- Where an M8 thread passes through a honeycomb panel, this part must keep the screw from crushing it.
- Four sit in a raised solar panel, and one in another panel round an antenna's threaded neck.
- Both panels have an 18 mm core; their skins are 0.5 and 0.8 mm thick, with a 9 mm hole on the same axis.
- The core may be cut away up to 16 mm across. Potting compound fills what is left.
- Both skins are bonded to the core, and must lie flat on this part too.
- Clamping force: up to 5 kN along the axis.
- It must not pull out or turn loose in launch vibration.
- Vacuum; five a year.

Clamping force has to go from skin to skin through metal, so the insert is a tube exactly as long as the core is thick: 18 mm. It is turned from 6061-T6 bar and parted off.

The bore is 9 mm, like the skins' holes, so an M8 thread passes freely. Both ends are 14 mm across for 5 mm, which gives the skins a flat seat to bond to. Between them the waist narrows to 11 mm. Potting compound flows in there and locks the insert along its axis, which a plain tube would leave to adhesion alone.

The waist is the weak section: π/4 x (11² - 9²) = 31 mm². At 5 kN it sees 160 MPa, below this alloy's yield of about 275 MPa. An M8 screw can pull harder than that, so its torque must be limited.

The part in CadQuery (millimetres):

```python
"""Post insert."""

import cadquery as cq

CLEAR = {3: 3.4, 4: 4.5, 5: 5.5, 6: 6.6, 8: 9, 10: 11}
CORE_T = 18
INSERT_D = 14


def turned(profile):
    """A body of revolution about z from (r, z) corners."""
    return cq.Workplane("XZ").polyline(profile).close().revolve(360, (0, 0), (0, 1))


bore = CLEAR[8]

r, waist = INSERT_D / 2, INSERT_D / 2 - 1.5

result = turned([(bore / 2, 0), (r, 0), (r, 5), (waist, 5), (waist, CORE_T - 5), (r, CORE_T - 5), (r, CORE_T), (bore / 2, CORE_T)])
```
